This slide carries a microscope's stage up and down the back of a flat frame face, from 9 mm below to 17.4 mm above its zero, between brass gibs with 60 degree flanks that would meet the face 54 mm apart and stand at heights of 89 to 151 mm. At zero its front takes a toothed rack from 40 to 91 mm, with M3 threads on the centre line at 44 and 87 mm, and the stage bracket from 128 to 152 mm, with M4 threads 11 mm either side at 138 mm and 3 mm dowels, standing out 4 mm, 14 mm either side at 147 mm. A fixed shelf 8.5 mm behind the frame face, at 147.5 to 150 mm, must be passed, a heave on the drive sends 250 N from rack to bracket, and 2,000 are made a year.

Rack and bracket need 40 to 152 mm, and the slide runs on to 158. At its lowest it then still covers 60 of the gibs' 62 mm.

The shelf sets the thickness. At 8 mm the slide passes it with 0.5 mm to spare, so nothing that reaches the shelf may stand out. The bracket screws rise from 129 to 155 mm, and their 4 mm heads are therefore sunk in 7.6 mm pockets that leave 3.8 mm of metal under them. The upper rack screw only gets to 104 mm, so the rack screws' heads can sit on the back.

The M4 holes have play, and the dowels carry the heave: 250 / (2 x 3 x 4) = 10 MPa in their reamed 3.02 mm holes, which aluminium bears easily.

I mill it from 6061-T6, with the flanks cut by a dovetail cutter, and hard anodise it against wear from the gibs. The dowel holes are plugged meanwhile to keep their size.

The part in FreeCAD (millimetres):

```python
"""Focus slide, at its zero. Z is the height above the bench; Y points to the back, and the frame face lies at Y = 113."""

from math import radians, tan

import FreeCAD as App
import Part
from FreeCAD import Vector

BACK = Vector(0, 1, 0)
FILM = 0.01
GUIDE_Y, GUIDE_W = 113, 54
SLIDE_Y = GUIDE_Y + FILM
BEVEL = tan(radians(30))  # all dovetails are 60 degrees


def mirrored(points):
    """The whole outline from its right half."""
    return [*points, *[(-x, y) for x, y in points[::-1]]]


def drilled(d, points):
    """Holes right through the slide, from front to back."""
    return [Part.makeCylinder(d / 2, 10, p - BACK, BACK) for p in points]


NECK_SCREWS = [Vector(x, SLIDE_Y, 138) for x in (-11, 11)]
NECK_DOWELS = [Vector(x, SLIDE_Y, 147) for x in (-14, 14)]
FOCUS_RACK_SCREWS = [Vector(0, SLIDE_Y, z) for z in (44, 87)]

NECK_GRIP = 3.8
SLIDE_HOLES = drilled(4 + 0.4, NECK_SCREWS) + drilled(3 + 0.4, FOCUS_RACK_SCREWS) + drilled(3.02, NECK_DOWELS)

outline = mirrored([(GUIDE_W / 2 - BEVEL, 0), (GUIDE_W / 2 - BEVEL, 1), (GUIDE_W / 2 - 8 * BEVEL, 8)])
points = [Vector(x, SLIDE_Y + y, 40) for x, y in outline]
slide = Part.Face(Part.makePolygon(points + points[:1])).extrude(Vector(0, 0, 158 - 40))

# room for the heads of the bracket screws
heads = [Part.makeCylinder(7.6 / 2, 9 - NECK_GRIP, p + BACK * NECK_GRIP, BACK) for p in NECK_SCREWS]
slide = slide.cut(heads).cut(SLIDE_HOLES)

result = slide
Part.show(result)
```
